This skin covers the right flank of an indoor robot and wraps round to its sloping front; visitors touch it all day. From floor, wheel axis and centreline, its outer face stands 270 mm out and its lower edge 229 up. It is welded to a roof whose edge runs from 518 up and 61 ahead, down 15° for 268 mm, then 26° to a back wall 345 behind; both bends have a 25 mm outside radius. The front rises at 45° from 241 up, 341 ahead; a separate front panel meets the skin there along a 5 mm seam, whose middle line has corners at 140, 185, 185 and 140 mm from the centreline, 98, 127, 332 and 363 up the slope. Inside, a rail has M5 threads 261 up, at 215 ahead, 0 and 215 behind. Two M22 sensors sit 360 up, 145 and 310 behind, and an arm's 12 mm journal passes 433 up, 60 ahead. Fifty a year.

Flank, front corner and the wing beside the front panel are cut as one blank of 2 mm 5052-H32. The corner is rolled to 35 mm outside radius, so there is no weld where hands and trolleys rub.

The wing's edge follows the stepped seam 2.5 mm outside its middle line, which leaves the panel the other half of the gap. Towards the roof, the edge follows the roof's own profile for the weld.

Welding shifts the height of the finished shell a little. The three screw holes are therefore upright slots, 8 x 5.5 mm, on the rail's M5 threads. The sensors get standard 22.3 mm holes, and the arm's journal passes a 12.3 mm hole. Nothing else on the robot passes through the flank, so it has no other hole.

The blank is too big for a tumbler, so its edges are brushed to a 0.3 mm break before rolling, except where the roof's weld will fill them. Powder coat follows the welding.

The part in FreeCAD (millimetres):

```python
"""Right shell."""

from math import pi, radians, sin, tan

import FreeCAD as App
import Part
from FreeCAD import Vector

CLEAR = {2.5: 2.9, 3: 3.4, 4: 4.5, 5: 5.5, 6: 6.6, 8: 9}  # ISO 273 medium
PANEL_HOLE = 22.3  # IEC 60947-5-1 cut-out for 22 mm devices
SKIN_T = 2
FRAME_T = 3
EDGE_BREAK = 0.3  # on the cut edges of sheet that a hand meets
DECK_Z = 222
BODY_X, BODY_R, BODY_LOW = 270, 35, 229
BODY_BACK = 345
FRONT_FOOT, FRONT_ANGLE, FRONT_L = (-341, 241), 45, 394
ROOF_ANGLE, ROOF_L, TAIL_ANGLE, ROOF_R = 15, 268, 26, 25
YZ = App.Placement(Vector(0, 0, 0), App.Rotation(Vector(1, 1, 1), 120))
FRONT = App.Placement(Vector(0, *FRONT_FOOT), App.Rotation(Vector(1, 0, 0), FRONT_ANGLE))
ROOF = App.Placement(FRONT.multVec(Vector(0, FRONT_L, -SKIN_T)), App.Rotation(Vector(1, 0, 0), -ROOF_ANGLE))
SLOPE = App.Placement(ROOF.multVec(Vector(0, ROOF_L, 0)), App.Rotation(Vector(1, 0, 0), -TAIL_ANGLE))
SEAM, SEAM_GAP = [(140, 98), (185, 127), (185, 332), (140, 363)], 5
STRIP_YS = (145, 310)
STRIP_Z = 360
RAIL = 20
FLOOR_Z = DECK_Z + RAIL + FRAME_T
SHELL_SCREWS = [(y, FLOOR_Z + 16) for y in (-215, 0, 215)]
SHOULDER = (-60, 433)
SLEEVE_D = 12
UP = Vector(0, 0, 1)


def path(points, z=0):
    """The edges along corners (u, v), or (u, v, radius) where they are rounded."""
    corners = [Vector(p[0], p[1], z) for p in points]
    edges, start = [], corners[0]
    for i in range(1, len(points) - 1):
        p = corners[i]
        if len(points[i]) > 2:
            r = points[i][2]
            a = (corners[i - 1] - p).normalize()
            b = (corners[i + 1] - p).normalize()
            half = a.getAngle(b) / 2
            first, last = p + a * (r / tan(half)), p + b * (r / tan(half))
            middle = p + (a + b).normalize() * (r / sin(half) - r)
            edges.append(Part.LineSegment(start, first).toShape())
            edges.append(Part.Arc(first, middle, last).toShape())
            start = last
        else:
            edges.append(Part.LineSegment(start, p).toShape())
            start = p
    edges.append(Part.LineSegment(start, corners[-1]).toShape())
    return edges


def outline(points, z=0):
    """A face through corners (u, v), or (u, v, radius) where they are rounded; the first is sharp."""
    return Part.Face(Part.Wire(path(points + points[:1], z)))


def holes(points, d, z0, z1):
    return [Part.makeCylinder(d / 2, z1 - z0, Vector(u, v, z0)) for u, v in points]


def beside(line, gap):
    """A line of corners shifted to its left."""
    points = [Vector(p[0], p[1], 0) for p in line]
    normals = [UP.cross(b - a).normalize() for a, b in zip(points, points[1:])]
    shifted = [p + (m + n) * (gap / (1 + m.dot(n))) for p, m, n in zip(points, normals[:1] + normals, normals + normals[-1:])]
    return [(p.x, p.y) for p in shifted]


def slots(centres, length, width, z0, z1):
    """Slots that run along v."""
    r, h = width / 2, (length - width) / 2
    tools = []
    for u, v in centres:
        a, b = Vector(u + r, v - h, z0), Vector(u + r, v + h, z0)
        c, d = Vector(u - r, v + h, z0), Vector(u - r, v - h, z0)
        wire = Part.Wire([
            Part.LineSegment(a, b).toShape(),
            Part.Arc(b, Vector(u, v + h + r, z0), c).toShape(),
            Part.LineSegment(c, d).toShape(),
            Part.Arc(d, Vector(u, v - h - r, z0), a).toShape(),
        ])
        tools.append(Part.Face(wire).extrude(Vector(0, 0, z1 - z0)))
    return tools


def brushed(sheet, t, free=lambda point: True):
    """A sheet too large to tumble, whose blank was brushed: its free edges are broken on both faces. The rims of round holes are drawn square."""
    edges = []
    for edge in sheet.Edges:
        if edge.Length <= t + EDGE_BREAK or edge.isClosed():
            continue
        point = edge.valueAt((edge.FirstParameter + edge.LastParameter) / 2)
        pair = [f.normalAt(*f.Surface.parameter(point)) for f in sheet.ancestorsOfType(edge, Part.Face)]
        if pair[0].getAngle(pair[-1]) > radians(30) and free(point):
            edges.append(edge)
    return sheet.makeChamfer(EDGE_BREAK, edges)


def body_side():
    """The side view of the room inside the side shells, up to the outside of the roof."""
    foot, ridge, knee = FRONT.multVec(Vector(0, 0, -SKIN_T)), ROOF.Base, SLOPE.Base
    shoulder = knee.z - (BODY_BACK - knee.y) * tan(radians(TAIL_ANGLE))
    return [(foot.y, foot.z), (foot.y + 50, BODY_LOW), (BODY_BACK, BODY_LOW), (BODY_BACK, shoulder, ROOF_R), (knee.y, knee.z, ROOF_R), (ridge.y, ridge.z)]


def front_panel_outline(gap, v0, v1):
    """The stepped line of the seam, shifted outward by gap."""
    line = beside([(SEAM[0][0], v0), *SEAM, (SEAM[-1][0], v1)], -gap)
    return [line[0], *((*p, 8 + s * gap) for p, s in zip(line[1:-1], (-1, 1, 1, -1))), line[-1]]


def rolled_corner(low, high):
    """The rolled corner from the front to the side, which it meets between low and high. Its ends are square to the sheet."""
    u, w = BODY_X - BODY_R, -BODY_R
    ends = [(0, low), (FRONT_L, high)]
    faces, arcs = [], []
    for r in (BODY_R - SKIN_T, BODY_R):
        arcs.append([
            Part.Ellipse(Vector(u, v0, w + r), Vector(u + r, v1, w), Vector(u, v1, w)).toShape(0, pi / 2)
            for v0, v1 in ends
        ])
        roll = Part.Arc(
            Vector(u, -50, w + r),
            Vector(u + r * sin(pi / 4), -50, w + r * sin(pi / 4)),
            Vector(u + r, -50, w),
        ).toShape().extrude(Vector(0, FRONT_L + 150, 0))
        (a, b), (c, d) = [[Vector(u - 50, v1 + (v0 - v1) * k, w + r * k) for k in (-1, 2)] for v0, v1 in ends]
        room = Part.Face(Part.makePolygon([a, b, d, c, a])).extrude(Vector(150, 0, 0))
        faces.append(roll.common(room).Faces[0])
    for inner, outer in zip(*arcs):
        faces.append(Part.makeRuledSurface(inner, outer))
    a, b = Vector(u, 0, -SKIN_T), Vector(u, FRONT_L, -SKIN_T)
    c, d = Vector(u, FRONT_L, 0), Vector(u, 0, 0)
    faces.append(Part.Face(Part.makePolygon([a, b, c, d, a])))
    a, b = Vector(BODY_X - SKIN_T, low, w), Vector(BODY_X - SKIN_T, high, w)
    c, d = Vector(BODY_X, high, w), Vector(BODY_X, low, w)
    faces.append(Part.Face(Part.makePolygon([a, b, c, d, a])))
    corner = Part.Solid(Part.Shell(faces))
    if corner.Volume < 0:
        corner.reverse()
    return corner


def shell_sheet():
    """The side, the rolled front corner and a wing of the front, in one sheet."""
    profile = body_side()
    r = BODY_R - SKIN_T
    toe = FRONT.inverse().multVec(Vector(0, *profile[1]))
    low = toe.y * r / (-SKIN_T - toe.z)
    high = FRONT_L + r * tan(radians(90 - FRONT_ANGLE - ROOF_ANGLE))

    seam = front_panel_outline(SEAM_GAP / 2, 0, FRONT_L)
    edge_u = BODY_X - BODY_R
    wing = outline([(edge_u, 0), (edge_u, FRONT_L)] + seam[::-1], -SKIN_T).extrude(Vector(0, 0, SKIN_T))
    corner = rolled_corner(low, high)

    through = (BODY_X - SKIN_T, BODY_X)
    bottom, top = FRONT.multVec(Vector(0, low, -BODY_R)), FRONT.multVec(Vector(0, high, -BODY_R))
    side = outline([(bottom.y, bottom.z)] + profile[1:-1] + [(top.y, top.z)], through[0]).extrude(Vector(0, 0, SKIN_T))
    tools = slots(SHELL_SCREWS, CLEAR[5] + 2.5, CLEAR[5], *through)
    tools += holes([(y, STRIP_Z) for y in STRIP_YS], PANEL_HOLE, *through)
    tools += holes([SHOULDER], SLEEVE_D + 0.3, *through)
    for tool in tools:
        side = side.cut(tool)

    wing = wing.transformed(FRONT.toMatrix())
    corner = corner.transformed(FRONT.toMatrix())
    side = side.transformed(YZ.toMatrix())
    return wing.fuse(corner).fuse(side).Solids[0]


def make_left_shell():
    """The weld fills its seam with the roof."""
    roof = roof_skin()
    return brushed(shell_sheet(), SKIN_T, lambda point: roof.distToShape(Part.Vertex(point))[0] > EDGE_BREAK)


def roof_skin():
    """The outside of roof, rear slope and back wall, which are welded between the side shells."""
    skin = Part.Wire(path(body_side()[2:])).extrude(Vector(0, 0, BODY_X - SKIN_T))
    return skin.transformed(YZ.toMatrix())


result = make_left_shell().mirror(Vector(0, 0, 0), Vector(1, 0, 0))
Part.show(result)
```
